This lid closes a robot's battery pack and holds it in the controller's back. From the middle of the back face, in mm, with depth inward: its seat is 47.4 wide, y -40.7 to 33.4, 1.5 deep. At the low end two slots, 6.6 wide at x ±12, reach 1.4 behind a 2 mm wall. At the high end a ledge has its edge at y 36.45 and inner face 3.4 deep; before it an opening 20.6 wide goes 11 deep, with finger room 2.1 deep to y 41.5. A tub, 45.2 wide, y -25.3 to 31.8, walls 1.1, joins the lid permanently. Inside, cells reach x 13.1, and a protection board (6.6 by 36, centred at x 17, y 3) needs backing at depth 18.1 against spring contacts; the parts on that side of it leave gaps at y -4 to 0 and 6 to 10. Opened by hand, rarely; 20,000 a year.

The pack should swing in and click without loose parts, so lid, lugs and latch are one ABS moulding. The plate is 47 by 73.7 mm and 1.5 thick. Two lugs, 6 mm wide, hook 1.4 mm behind the wall and act as the hinge.

The latch is a U-shaped spring 20 mm wide and 1.1 thick that dips 10 mm into the opening. Folding it doubles the length that flexes in that depth. Catches at its two edges bite 0.75 mm behind the ledge, and the middle carries a finger pad. Latch and lugs have 0.2 mm of play in depth, which the spring contacts take up. How many clicks it stands is to be tested.

Two ribs 16.6 mm tall back the protection board, and a wall of the same height keeps the cells off it. A low frame, 0.8 mm high, centres the tub for ultrasonic welding, which suits ABS on ABS and leaves no screws.

The part in CadQuery (millimetres):

```python
"""Battery lid. z runs inward, and the back face, from which depth counts, lies at z = -20.5."""

import cadquery as cq

HEAD_DEEP = 41
HEAD_WALL = 2
LID_W, LID_BOTTOM, LID_TOP, LID_T = 47, -40.5, 33.2, 1.5
TUB_W = 45.2
TUB_BOTTOM = -25.3
TUB_TOP = 31.8
TUB_FLOOR_Z = -0.6
TUB_WALL = 1.1
LUG_X, LUG_W, LUG_REACH = 12, 6, 1.6
LATCH_W, LATCH_PAD_W, LATCH_PAD_Y, LATCH_T, LATCH_DEEP = 20, 16.4, 40.3, 1.1, 10
LEDGE_Y = 36.45
LEDGE_Z = -18.4
LEDGE_T = 1.3
LATCH_BITE = 0.75
LID_PLAY = 0.2  # behind latch and lugs; the spring pins take it up
LATCH_CATCH_Z = LEDGE_Z + LEDGE_T + LID_PLAY
CELL_W = 34
CELL_X = -3.9
CONTACT_X = 17
CONTACT_Y = 3
GUARD_W, GUARD_L, GUARD_T, GUARD_PITCH, GUARD_RIB = 6.6, 36, 0.8, 10, 1.25  # the protection board and the ribs that hold it
LID_DIMPLE = (12.4, -8.8)


def tapered(x0, x1, y0, y1, root, tip, draft):
    """A block that narrows by its draft from z = root to z = tip."""
    return (
        cq.Workplane("XY", origin=((x0 + x1) / 2, (y0 + y1) / 2, root))
        .rect(abs(x1 - x0), abs(y1 - y0))
        .extrude(tip - root, taper=draft)
    )


FACE_Z = HEAD_DEEP / 2
LID_Z = LID_T - FACE_Z
TUB_INSIDE_Z = TUB_FLOOR_Z - 1


def guard_ribs():
    """They stand on the lid: a wall between the cells and the protection board, and two ribs that back the board against the spring pins."""
    inner, outer, back = CELL_X + CELL_W / 2 + 0.15, CONTACT_X + GUARD_W / 2, TUB_INSIDE_Z - GUARD_T
    ribs = tapered(inner, inner + GUARD_RIB, CONTACT_Y - GUARD_L / 2, CONTACT_Y + GUARD_PITCH, LID_Z, back, 0.52)
    for y in (CONTACT_Y - GUARD_PITCH / 2, CONTACT_Y + GUARD_PITCH / 2):
        ribs = ribs.union(tapered(inner, outer, y - GUARD_RIB / 2, y + GUARD_RIB / 2, LID_Z, back, 0.52))
    return ribs


back, root, tip = -FACE_Z, LID_TOP - LATCH_T, LATCH_DEEP - FACE_Z
spring = LID_TOP + 1  # the outer leg of the latch starts here and leans outward
catch = LATCH_CATCH_Z
under = HEAD_WALL - FACE_Z + LID_PLAY

lid = (
    cq.Workplane("XY", origin=(0, (LID_BOTTOM + LID_TOP) / 2, back))
    .rect(LID_W, LID_TOP - LID_BOTTOM)
    .extrude(LID_T)
    .edges("|Z")
    .fillet(0.8)
)

# a spigot locates the tub for welding
spigot = (
    cq.Workplane("XY", origin=(0, (TUB_BOTTOM + TUB_TOP) / 2 - 0.05, LID_Z))
    .rect(TUB_W - 2 * TUB_WALL - 0.15, TUB_TOP - TUB_BOTTOM - 2 * TUB_WALL - 0.25)
    .rect(TUB_W - 4 * TUB_WALL, TUB_TOP - TUB_BOTTOM - 4 * TUB_WALL)
    .extrude(0.8)
)
lid = lid.union(spigot).union(guard_ribs())

latch = (
    cq.Workplane("YZ")
    .polyline([
        (root, LID_Z), (LID_TOP, LID_Z), (LID_TOP + 0.1, tip - LATCH_T), (spring, tip - LATCH_T),
        (spring + 1.1, back), (spring + 1.1 + LATCH_T, back),
        (spring + LATCH_T - 0.1, tip - 0.5), (spring + 0.5, tip), (root + 0.7, tip), (root + 0.2, tip - 0.5),
    ])
    .close()
    .extrude(LATCH_W / 2, both=True)
)
pad = cq.Workplane("XY", origin=(0, spring + 1.5, back)).box(
    LATCH_PAD_W, LATCH_PAD_Y - (spring + 1.5), 1.2, centered=(True, False, False)
)
lid = lid.union(latch).union(pad)

for s in (-1, 1):
    hook = (
        cq.Workplane("YZ")
        .workplane(offset=s * (LATCH_W + LATCH_PAD_W) / 4)
        .polyline([
            (spring + 1.1, back), (spring + 1.1 + LATCH_T, back), (spring + 1.1 + LATCH_T, catch),
            (LEDGE_Y + LATCH_BITE, catch), (LEDGE_Y + LATCH_BITE, catch + 0.4), (spring + 1.1, catch + 3.6),
        ])
        .close()
        .extrude((LATCH_W - LATCH_PAD_W) / 4, both=True)
    )
    lug = (
        cq.Workplane("YZ")
        .workplane(offset=s * LUG_X)
        .polyline([
            (LID_BOTTOM + 2.6, LID_Z), (LID_BOTTOM + 2.2, under + 1.1), (LID_BOTTOM - LUG_REACH + 0.3, under + 1.1),
            (LID_BOTTOM - LUG_REACH, under), (LID_BOTTOM, under), (LID_BOTTOM, LID_Z),
        ])
        .close()
        .extrude(LUG_W / 2, both=True)
    )
    lid = lid.union(hook).union(lug)

dimple = cq.Workplane("XY", origin=(*LID_DIMPLE, back)).circle(0.75).extrude(0.4)
result = lid.cut(dimple)
```
